- Sits between two clamp rings that hold the outer race of a turntable bearing.
- Bearing: 78 mm outside, 10 mm high. Each ring takes it in a seat 2 mm deep.
- The rings are 104 mm across. Four M3 screws pass through both at 46.1 mm from the centre, one spacer on each.
- The rings must grip the race firmly, yet a hard-tightened screw mustn't dish them.
- Load: screw clamping only.
- Indoors or dry yard.
- 800 a year.

The length is the whole design. With the bearing seated, the rings' faces lie 10 − 2 × 2 = 6 mm apart. A 6 mm spacer might take all the clamping and leave the race loose. At 5.8 mm the rings touch the bearing first and nip it, and the spacer then stops them after 0.2 mm of bending, however hard the screw is turned.

The bore is 3.2 mm, close on an M3 screw so that the spacer stays centred. The outside is 5.5 mm. Its edge lies 46.1 − 2.75 = 43.4 mm from the centre, so it clears the bearing by 4.4 mm and stays well inside the ring's rim.

It is drilled and parted off drawn 6061 rod of that diameter, then tumbled. Small 0.2 mm chamfers keep burrs off the rings' faces.

The part in CadQuery (millimetres):

```python
"""Ring spacer."""

import cadquery as cq

TURN_BEARING = (60, 78, 10)
RING_SEAT = 2
RING_SPACER = TURN_BEARING[2] - 2 * RING_SEAT - 0.2  # short of the gap, so that the rings nip the bearing
SPACER_D, SPACER_BORE = 5.5, 3.2
long = RING_SPACER

spacer = (
    cq.Workplane("XY")
    .circle(SPACER_D / 2)
    .extrude(long)
    .faces("<Z or >Z")
    .edges()
    .chamfer(0.2)
    .faces(">Z")
    .workplane()
    .hole(SPACER_BORE)
)

result = spacer
```
